On a lift shaft, steel levers sit side by side on a hexagon bar, 30 mm across its flats and 34.64 across its corners. One pair of levers must be kept 152.5 mm from the next, face to face. The lever hubs there are 54 mm across. The part goes over the bar and turns with it, about 22° each way from the middle. The levers take the torque straight from the bar, so this part only carries the small side forces that would let them wander. The whole stack on the bar has 0.6 mm of end play, and this part may use only a little of it. The shaft's axis lies 88 mm above the floor, and chassis ribs below reach up to 60 mm. Indoors, dry. 500 a year.

Nothing here needs strength, only length and square ends. A plain tube does that: sawn from stock and faced on both ends to 152.5 +0/-0.1, so that it takes nothing from the end play. The facing matters, because a saw cut alone could eat up the 0.6 mm of end play.

I choose 6061-T6 aluminium tube, 40 outside with a 2.5 wall. Its bore of 35 slips over the hexagon's 34.64 corners with 0.18 to spare all round, so the bar itself centres it. But the wall of stock tube can be 10% over size, and 40 - 2 x 2.75 = 34.5 will not go over the corners. So each tube is tried on a piece of the bar, and a tight one is bored to 35 in the lathe when it is faced. The 40 mm outside stays within the 54 mm hubs, so the ring of each end bears fully on steel. Below, it leaves 88 - 20 - 60 = 8 mm to the ribs.

A milled hexagon bore would add work and nothing else, since no torque passes through.

The part in FreeCAD (millimetres):

```python
"""Long spacer, stood on end: z runs along the lift shaft's axis, and z = 0 is one end of the tube, not the floor."""

import FreeCAD as App
import Part
from FreeCAD import Vector

LEVER_T = 7.5
FORK_GAP = 14
FORK_W = FORK_GAP + 2 * LEVER_T
LIFT_X = 160
SPACER_TUBE = (40, 2.5)
ROD_X = FORK_W + FORK_GAP - LIFT_X
TIE_X = (LIFT_X + ROD_X) / 2
LONG_SPACER = LIFT_X + TIE_X - FORK_W


def rod(d, z0, z1):
    return Part.makeCylinder(d / 2, abs(z1 - z0), Vector(0, 0, min(z0, z1)))


def spacer(length, size=SPACER_TUBE):
    tube = rod(size[0], 0, length)
    return tube.cut(rod(size[0] - 2 * size[1], 0, length))


def make_long_spacer():
    return spacer(LONG_SPACER)


result = make_long_spacer()
Part.show(result)
```
